Design the axle for the track wheels of a firefighting robot. It turns with a pair of wheel discs, one at each end, inside a fixed hub.

From the middle of the axle, the same both ways:
- 28–39 mm: ball bearing, 15 mm bore, 11 mm wide.
- From 39 mm: the disc, bored 15.05 mm up to 49 mm, then 12.5 mm up to its clamping seat at 52 mm. An M12 lock nut, 14.4 mm high, goes there.
- 68 mm: inside of a cover plate.
- Some hubs are only 21 mm in bore between the bearings.

The worst load is 3 kN across the pair, half on each disc, centred 57 mm out. It reverses with every turn. Water and grit get everywhere, and the bearing fits have to survive that without a coating. A fitter must be able to tighten either nut with the other end closed in. Yearly need: 1,600.

The bearing seats must stay to size without paint or plating, so the axle is turned from cold-drawn 304 bar of at least 700 MPa tensile strength and passivated.

The middle is 20 mm in diameter and 56 mm long. Its shoulders locate the inner rings, and it clears the 21 mm hubs by 0.5 mm all round. The 15 mm seats run to 48.5 mm, half a millimetre short of the step in the disc. The nut therefore clamps disc and inner ring against the shoulder, and never bottoms on the axle.

Each disc bends the axle with 1,500 × (57 − 33.5) = 35 N m at the bearing. In 15 mm that is 106 MPa, under a third of the 350 MPa yield strength of such bar. But it reverses with every turn, so fatigue decides. Sharp corners at the foot of the 20 mm shoulders would raise the stress about 1.9 times, to 200 MPa, and turned 304 of 515 MPa tensile strength endures only some 205 MPa. That would leave no margin at the worst load. Both corners therefore have a 0.5 mm radius, which clears the bearing's 0.6 mm chamfer, and the bar is the stronger, cold-drawn one. That makes about 190 MPa, against some 260 MPa that this bar endures, a margin of about 1.4.

The M12 ends have a 3 mm undercut and stop at 67.5 mm, inside the cover. A 5 mm hexagon socket, 6 mm deep, is broached in both ends, so a key holds the axle from whichever side is open.

CAD program (CadQuery, mm):

```python
"""Wheel axle, turned from cold-drawn 304 bar of at least 700 MPa tensile strength."""

from math import sqrt
import cadquery as cq

HUB_END = 39
AXLE_THREAD = (48.5, 67.5)
AXLE_SOCKET = (5, 6)  # across flats, depth: a key holds the axle against its nuts
B6202 = (15, 35, 11)
SHOULDER_R = 0.5  # at the foot of the shoulders, against fatigue; it clears the bearing's 0.6 chamfer

seat, (neck, end) = HUB_END - B6202[2], AXLE_THREAD
bore = B6202[0] / 2
edge = 0.7

half = [
    (10, seat - edge), (10 - edge, seat),
    (bore, seat), (bore, neck - edge), (bore - edge, neck),
    (4.7, neck), (4.7, neck + 3),
    (6, neck + 3), (6, end - edge), (6 - edge, end),
    (0, end),
]
axle = (
    cq.Workplane("XZ")
    .polyline([(r, -z) for r, z in reversed(half)] + half)
    .close()
    .revolve(360, (0, 0), (0, 1))
)
axle = (
    axle.edges("%CIRCLE")
    .filter(lambda e: abs(e.radius() - bore) < 0.01 and abs(abs(e.Center().z) - seat) < 0.01)
    .fillet(SHOULDER_R)
)

flats, deep = AXLE_SOCKET
for up in (-1, 1):
    socket = (
        cq.Workplane("XY", origin=(0, 0, up * end))
        .polygon(6, 2 * flats / sqrt(3))
        .extrude(-up * deep)
    )
    # the hole ends in the drill's point
    drill = (
        cq.Workplane("XZ")
        .polyline([
            (0, up * end),
            (flats / 2, up * end),
            (flats / 2, up * (end - deep - 2)),
            (0, up * (end - deep - 2 - 0.3 * flats)),
        ])
        .close()
        .revolve(360, (0, 0), (0, 1))
    )
    axle = axle.cut(socket).cut(drill)

result = axle
```
